A drone's camera gimbal must be kept from the shake of the rotors. It hangs from this part, which itself rests on four rubber bobbins on the nose beam.

From the gimbal's vertical axis:
- the bobbins are 12 mm across with M3 threads, centred at (±26, ±26) mm;
- the yaw motor is 40 mm across and hangs underneath, held by four M3 screws on a 24 mm circle, at 45° to the beam;
- four 2 mm leads go down through the motor's hollow shaft, 9 mm in bore, and must not chafe.

The beam has upright flanges 80 mm apart, and the part must be free to move between them. The motor hangs through a 52 mm hole in the beam, on the same axis, and must be free to move in it. The gimbal weighs about 0.5 kg and sees 11 g in a hard landing. We make 20 aircraft a year, each with one.

The plate only has to be flat and stiffer than the rubber, so 2 mm 6061-T6 will do: a hard landing puts 0.5 × 9.81 × 11 = 54 N on it, 13 N a bobbin. It is laser-cut, tumbled and anodised.

I make it 64 mm square with 6 mm corner radii. Its corners then follow the 12 mm bobbins and cover them fully, and 8 mm stays free to each flange. The gimbal can sway 6 mm, for there the 40 mm motor meets the edge of its 52 mm hole, before the plate reaches a flange.

The eight fixing holes are 3.4 mm, for M3. The motor's four lie well inside the bobbins', so there is plain plate between the two groups.

The hole in the middle is 12 mm, wider than the motor's 9 mm bore. That takes a rubber bush, which keeps the moving leads off the cut edge.

The model, in FreeCAD:

```python
"""Damper plate."""

import math
import FreeCAD as App
import Part
from FreeCAD import Vector

M3_CLEAR = 3.4
GROMMET_HOLE = 12
PLATE = 2
DAMPER_AT = 26
DAMPER_D = 12
GM_PCD = 24


def polar(r, angle):
    return r * math.cos(math.radians(angle)), r * math.sin(math.radians(angle))


def ring(r, count, start=0):
    return [polar(r, start + 360 * k / count) for k in range(count)]


def corners(length, width, x=0, y=0):
    return [(x + i * length / 2, y + j * width / 2) for i in (-1, 1) for j in (-1, 1)]


GM_HOLES = ring(GM_PCD / 2, 4, 45)
DAMPER_HOLES = corners(2 * DAMPER_AT, 2 * DAMPER_AT)


def pierce(shape, points, d):
    return shape.cut([Part.makeCylinder(d / 2, PLATE + 2, Vector(x, y, -1)) for x, y in points])


side = 2 * DAMPER_AT + DAMPER_D
plate = Part.makeBox(side, side, PLATE, Vector(-side / 2, -side / 2, 0))
plate = plate.makeFillet(DAMPER_D / 2, [e for e in plate.Edges if e.BoundBox.ZLength > PLATE / 2])
plate = pierce(plate, DAMPER_HOLES + GM_HOLES, M3_CLEAR)
plate = pierce(plate, [(0, 0)], GROMMET_HOLE)

result = plate
Part.show(result)
```
